A lift rail on an outdoor robot hangs from a 19.95 mm steel pin, and a bush in each of its two side grooves carries it there; one of the two rails swings through about 30°, slowly and in dust. Measured from the rail's middle, a groove's floor lies 29.6 mm out and is a 4 mm aluminium wall with a 25 mm hole, and the fixed plate beside the rail stands 52 mm out and must also guide it sideways with about half a millimetre of play. In the swinging rail a 20 mm thick block fills the groove and has a 35 mm bore round the pin, through which it should share the load; at worst 2.2 kN hangs on a pair of bushes, and 200 single bushes are needed a year.

A 4 mm aluminium wall is a poor bearing by itself, and the gap to the guide plate has to be filled anyway. One long-flanged bush does both jobs. I turn it from cored phosphor bronze, which stands slow swinging in dust.

The shank is 25.08 mm for a press fit and goes 10 mm in, through the wall and beyond. Pressing closes the bore only where the wall grips the shank: it is turned to 20.05 mm and ends near 20.00 there, with 0.05 mm of play on the pin. Under the flange it stays at 20.05, with 0.10 mm of play.

The flange is 34.96 mm across and slides into the block's bore, so the block takes its share of the load once the bush has worn in. It is 21.9 mm long, which leaves 0.5 mm to the guide plate. At first the pin may bear only on the 4 mm inside the wall, where 1.1 kN makes 14 MPa on the bronze and 11 MPa on the aluminium; both stand that. Once this narrow ring has worn in, the pin bears over about 31 mm, at only 1.8 MPa.

Bore, seat and shoulder are cut in one chucking, so that the flange runs square to the pin.

CAD program (build123d, mm):

```python
"""Rail bush. Its long flange reaches out of the groove and runs against the fixed plate beside the rail. z = 0 lies on the groove's floor, and +z points outward to that plate."""

from build123d import *

WEDGE_Y = 52
GROOVE_FLOOR = 29.6
HINGE_D = 20
HINGE_BUSH_D = 25
BUSH_FLANGE_D = 35
BUSH_FIT = 0.08
BUSH_CLOSING = 0.05
END_PLAY = 0.5


def outline(points, plane=Plane.XY):
    """A sketch through corners (x, y) or (x, y, radius)."""
    if sum(a[0] * b[1] - a[1] * b[0] for a, b in zip(points, points[1:] + points[:1])) < 0:
        points = points[::-1]
    with BuildSketch(plane) as sketch:
        Polygon(*[p[:2] for p in points], align=None)
        for x, y, radius in (p for p in points if len(p) > 2):
            fillet(sketch.vertices().sort_by_distance((x, y, 0))[0], radius)
    return sketch.sketch


def section(points):
    """Half a round piece's section, corners (radius, z), to revolve about z."""
    return outline(points, Plane.XZ)


r, b, top = (HINGE_BUSH_D + BUSH_FIT) / 2, (HINGE_D + BUSH_CLOSING) / 2, WEDGE_Y - GROOVE_FLOOR - END_PLAY
flange = BUSH_FLANGE_D / 2 - 0.02
with BuildPart() as bush:
    revolve(section([(b + 0.3, -10), (r - 0.4, -10), (r, -9), (r, 0), (flange, 0), (flange, top - 0.5), (flange - 0.5, top), (b + 0.5, top), (b, top - 0.5), (b, -9.7)]))

result = bush.part
```
